The hub of a robot's wheel is open at its outer end, and dust must be kept from the bearing and the circlip behind it; the closure turns with the wheel and comes off by hand tool for service. Measured outward from the bearing's face, the hub has a 35 mm bore with a groove 36.6 mm in diameter from 0.1 to 1.7 mm, and its flat end face lies at 3 mm. The axle, which stands still, ends at 2.5 mm, its circlip is 21 mm across, and nothing may stand out beyond 6 mm, because other robots pass close by. The yearly need is 4,000.

A groove is there and the closure must come off again, so a soft snap-in cap does the job without screws. I mould it in TPU, which lets the barb pull out of the mould and spring into the hub.

The cap is a disc 37 mm across and 1.5 mm thick that lies on the hub's end face. It stands 4.5 mm out from the bearing, inside the limit, and passes the end of the axle with 0.5 mm to spare.

A ring below it is 35.4 mm across, slightly larger than the bore, so it seals all round. Its barb reaches 36.2 mm when free; the bore presses the ring in by 0.2 mm a side, and the barb with it, which leaves a hold of about 0.4 mm behind the edge of the groove. The ring stops 0.3 mm short of the bearing, and its inside, about 32 mm wide, clears the circlip. The disc's edge is bevelled.

The model, in build123d:

```python
"""Hub cap. The bearing's face is at z = 27.5, and +z points outward."""

from build123d import *

WHEEL_W = 32
CAP_D, CAP_Z = 37, 30.5
CAP_PROFILE = [(0, CAP_Z), (15.9, CAP_Z, 0.5), (16.1, 27.8), (17.2, 27.8), (18.1, 28.9), (18.1, 29.15), (17.7, 29.15), (17.7, CAP_Z), (CAP_D / 2, CAP_Z),
               (CAP_D / 2 - 0.6, WHEEL_W), (0, WHEEL_W)]


def outline(points, plane=Plane.XY):
    """A closed outline through (x, y) or (x, y, corner radius)."""
    plain = [tuple(p[:2]) for p in points]
    if sum(a[0] * b[1] - a[1] * b[0] for a, b in zip(plain, plain[1:] + plain[:1])) < 0:
        plain.reverse()
    with BuildSketch(plane) as sketch:
        Polygon(*plain, align=None)
        for x, y, radius in (p for p in points if len(p) > 2):
            fillet(sketch.vertices().sort_by_distance((x, y, 0))[0], radius)
    return sketch.sketch


def half_section(profile):
    return outline(profile, Plane.XZ)


with BuildPart() as cap:
    revolve(half_section(CAP_PROFILE), Axis.Z)

result = cap.part
```
